This is the front half of the case of a hanging tool balancer; 50,000 are needed a year. Measure from the arbor's axis and the case's split plane. Inside, a drum with flanges of 45.8 mm radius and thrust faces 10.0 mm from the split turns on an arbor, whose 7.8 mm journal runs in this part. The 1 mm rope must not slip past the flanges. M4 threads come through at (±9, −58) from 5.8 mm shoulders that end against the inner face, and M4 tab screws at (±20.5, 53.5). An 8 mm rail hook carries everything, 73.5 N at worst, above the axis. The outlet bush has a 9.8 mm neck on the split plane, in a 1.1 mm groove from 71.05 to 72.15 mm below the axis, and a 15 mm wide outer flange. On the outer face a 1.6 mm wire leg, straight up to 29 mm above the axis, must be held sideways against 47 N about 20 mm out.

The shell has to guide a drum, hold a wire leg and hang from a hook, all in one thin piece. I draw it from 0.8 mm DC01 as an 11 mm deep tray and pierce it afterwards. The outer edge has a 2.8 mm radius, so the sheet draws without tearing.

Round the top and sides of the drum the wall's inner radius is 46.7 mm, which leaves 0.9 mm to the flange, less than the rope. The case-screw holes are 4.5 mm, so the 5.8 mm shoulders can't pass.

For the wire leg I raise a pocket 2.5 mm high, which leaves 1.7 mm under its roof for the 1.6 mm wire. A 2 × 5.5 mm slot through its lower end lets the leg in, and the slot's cut edges take the 47 N.

The flat tab has a 12 mm hanging hole with 4 mm of metal above it. Even if this shell carried the whole 73.5 N, the shear there would be 73.5 / (2 × 4 × 0.8) = 11 MPa. The flange is notched for the bush.

The part in build123d (millimetres):

```python
"""Front shell."""

from math import acos, cos, degrees, radians, sin, tan
from build123d import *

PLAY = 0.2
SHEET, DEPTH = 0.8, 11
TRAY_R, TRAY_FOOT, TRAY_CORNER, SIDE_ANGLE = 47.5, 72, 5, 21.5
EDGE_R, ROOT_R, FLANGE = 2.8, 1.6, 3
TAB_R, TAB_ANGLE = 68.5, 30
HANG_D, HANG_AT = 12, 58.5
TAB_SCREWS = [(x, 53.5) for x in (-20.5, 20.5)]
CASE_SCREWS = [(x, -58) for x in (-9, 9)]
POCKET_H, POCKET_R, POCKET_SLOPE, POCKET_ROOT, POCKET_TO = 2.5, 2.4, 50, 2, 35
POCKET_MOUTH, WINDOW_W, WINDOW_L = 23, 2, 5.5  # a slot through the pocket's lower end: its cut edges stop the leg
M4_HOLE = 4.5
SHOULDER_HOLE = 6
JOURNAL_HOLE = 8
BUSH_W = 15
NECK_HOLE = 10
GROOVE = 1.1
BUSH_AT = -TRAY_FOOT - (GROOVE - SHEET) / 2
UP = (Align.CENTER, Align.CENTER, Align.MIN)
DOWN = (Align.CENTER, Align.CENTER, Align.MAX)


def polar(radius, angle, z=0):
    return Vector(radius * cos(radians(angle)), radius * sin(radians(angle)), z)


def rise(length, angle):
    return length * tan(radians(angle))


def at_height(part, z):
    return part.edges().filter_by(lambda e: all(abs((e @ u).Z - z) < 1e-3 for u in (0, 0.5, 1)))


def pear(grow):
    """The tray's plan, grown all round."""
    radius, foot = TRAY_R + grow, TRAY_FOOT + grow
    side = polar(radius, -SIDE_ANGLE)
    heel = side.X - rise(foot + side.Y, SIDE_ANGLE)
    with BuildSketch() as plan:
        with BuildLine():
            ThreePointArc(side, (0, radius), (-side.X, side.Y))
            Polyline((-side.X, side.Y), (-heel, -foot), (heel, -foot), side)
        make_face()
        fillet(plan.vertices().group_by(Axis.Y)[0], TRAY_CORNER + grow)
    return plan.sketch


def shell_outline():
    side = polar(TRAY_R + FLANGE, TAB_ANGLE)
    corner = polar(TAB_R, TAB_ANGLE + degrees(acos((TRAY_R + FLANGE) / TAB_R)))
    with BuildSketch() as outline:
        with BuildLine():
            ThreePointArc(corner, (0, TAB_R), (-corner.X, corner.Y))
            Polyline((-corner.X, corner.Y), (-side.X, side.Y), side, corner)
        make_face()
        fillet(outline.vertices().group_by(Axis.Y)[-1], SHEET)
        add(pear(FLANGE))
    return outline.sketch


def pocket_rib(inset):
    """The raised pocket for the release spring's leg."""
    crown, root, face = POCKET_R - inset, POCKET_ROOT + inset, DEPTH - inset
    fall = POCKET_H - (crown + root) * (1 - cos(radians(POCKET_SLOPE)))
    length = POCKET_TO - POCKET_MOUTH + SHEET
    with BuildSketch(Plane.XZ.offset(-POCKET_TO)) as half:
        with BuildLine():
            top = JernArc((0, face + POCKET_H), (1, 0), crown, -POCKET_SLOPE)
            flank = PolarLine(top @ 1, fall / sin(radians(POCKET_SLOPE)), direction=top % 1)
            toe = JernArc(flank @ 1, flank % 1, root, POCKET_SLOPE)
            Polyline(toe @ 1, ((toe @ 1).X, face - SHEET), (0, face - SHEET), top @ 0)
        make_face()
    with BuildPart() as rib:
        extrude(half.sketch, amount=length, dir=(0, -1, 0))
        mirror(about=Plane.YZ)
        revolve(half.sketch, Axis((0, POCKET_TO, 0), (0, 0, 1)), 180)
        mirror(about=Plane.XZ.offset(length / 2 - POCKET_TO))
    return rib.part


def tray(inset, pocket):
    """All that lies under the drawn sheet's outer face (inset 0) or its inner face (inset SHEET)."""
    with BuildPart() as form:
        with Locations((0, 0, SHEET - inset)):
            Box(4 * TRAY_R, 4 * TRAY_R, 2 * DEPTH - inset, align=DOWN)
        extrude(pear(-inset), amount=DEPTH - inset)
        fillet(at_height(form, DEPTH - inset), EDGE_R - inset)
        fillet(form.faces().filter_by(Plane.XY).sort_by(Axis.Z)[1].inner_wires()[0].edges(), ROOT_R + inset)
        if pocket:
            add(pocket_rib(inset))
    return form.part


def shell_holes(pocket):
    """(place, diameter) of the holes through face and tab."""
    case_hole = M4_HOLE if pocket else SHOULDER_HOLE
    return [((0, 0), JOURNAL_HOLE), ((0, HANG_AT), HANG_D), *[(p, M4_HOLE) for p in TAB_SCREWS], *[(p, case_hole) for p in CASE_SCREWS]]


NOTCH_W, NOTCH_AT = BUSH_W + 2 * PLAY, BUSH_AT + PLAY / 4  # the flange is cut away for the bush
pocket = True

with BuildPart() as part:
    add(tray(0, pocket))
    add(tray(SHEET, pocket), mode=Mode.SUBTRACT)
    extrude(shell_outline(), amount=2 * DEPTH, mode=Mode.INTERSECT)
    for place, diameter in shell_holes(pocket):
        with Locations(place):
            Cylinder(diameter / 2, 2 * DEPTH, align=UP, mode=Mode.SUBTRACT)
    with BuildSketch(Plane.XZ.offset(TRAY_FOOT - 2 * SHEET)):
        Circle(NECK_HOLE / 2)
    extrude(amount=2 * FLANGE, mode=Mode.SUBTRACT)
    with Locations((0, NOTCH_AT - FLANGE)):
        Box(NOTCH_W, 2 * FLANGE, DEPTH, mode=Mode.SUBTRACT)
    if pocket:
        with BuildSketch():
            with Locations((0, POCKET_MOUTH - WINDOW_L / 2)):
                RectangleRounded(WINDOW_W, WINDOW_L, SHEET)
        extrude(amount=2 * DEPTH, mode=Mode.SUBTRACT)

result = part.part
```
